A crusher turns freely at the tip of a demolition arm, and this ring shuts in the top of its bearing. Heights run along the tool from the arm's mounting plate, at 0. Inside turns a valve that sweeps 149 mm in diameter, then the spindle's collar, 186 mm across from 32 to 52 mm, with a 184 mm face. A 2 mm acetal washer, 161 by 199, lies above the collar with 0.2 mm of play. From below enters the next housing's spigot, 199.92 mm across, and its shoulder meets this ring at 72 mm. Twelve M10 screws on a 222 mm circle pass from plate to lower housing. The joint takes 13.6 kN m of tilt and 28 kN of upward thrust. Oil creeping past seals collects here. Weight at the tip is costly; 150 a year.

Every kilogram here hangs at the arm's full reach, and nothing has to be welded, so the ring is turned from aluminium 7075-T6. It weighs about 3.7 kg, where steel would weigh over 10.

The upper bore is 166 mm, which clears the valve by 8.5 mm all round and still backs the washer over most of its width. The thrust then presses with 28,000 / 4,950 mm² = 5.7 MPa. At 29.8 mm the bore steps out to 200 mm, where it houses the collar and centres on the spigot.

The outside is 244 mm. That puts the 11 mm screw holes in the middle of the lower wall, with 5.5 mm of metal on each side. Tilt adds 4 × 13.6e6 / (12 × 222) = 20 kN to the hardest-pulled screw.

A 4 mm hole through the wall at 44 mm, midway between two screws, drains leaked oil and shows that a seal is worn.

The part in CadQuery (millimetres):

```python
"""Upper housing. Shuts in the spindle's collar, and is centred on the swivel housing's spigot."""

import cadquery as cq

HOUSING_D = 244
HOUSING_SEAM = 72
HOUSING_HOLLOW, HOUSING_PILOT, HOUSING_CIRCLE, HOUSING_SCREWS, WEEP_D = 166, 200, 222, 12, 4
BARREL_TOP = 32
THRUST_WASHER = (161, 199, 2)
THRUST_PLAY = 0.2
FITTING_ANGLE = 63
CROSS_WAY_Z = 44


def revolved(*points):
    """A turned solid about z from its half section, given as (diameter, z)."""
    return (
        cq.Workplane("XZ")
        .polyline([(d / 2, z) for d, z in points])
        .close()
        .revolve(360, (0, 0), (0, 1))
    )


THRUST_FACE = BARREL_TOP - THRUST_PLAY - THRUST_WASHER[2]

weep_hole = (
    cq.Workplane("YZ", origin=(HOUSING_PILOT / 2 - 1, 0, CROSS_WAY_Z))
    .circle(WEEP_D / 2)
    .extrude((HOUSING_D - HOUSING_PILOT) / 2 + 2)
    .rotate((0, 0, 0), (0, 0, 1), FITTING_ANGLE + 210)
)

housing = (
    revolved((HOUSING_HOLLOW, 0), (HOUSING_D, 0), (HOUSING_D, HOUSING_SEAM - 1), (HOUSING_D - 2, HOUSING_SEAM), (HOUSING_PILOT + 2, HOUSING_SEAM), (HOUSING_PILOT, HOUSING_SEAM - 1),
             (HOUSING_PILOT, THRUST_FACE), (HOUSING_HOLLOW, THRUST_FACE))
    .faces(">Z")
    .workplane(origin=(0, 0, 0))
    .polarArray(HOUSING_CIRCLE / 2, FITTING_ANGLE + 15, 360, HOUSING_SCREWS)
    .hole(11)
    .cut(weep_hole)
)

result = housing
```
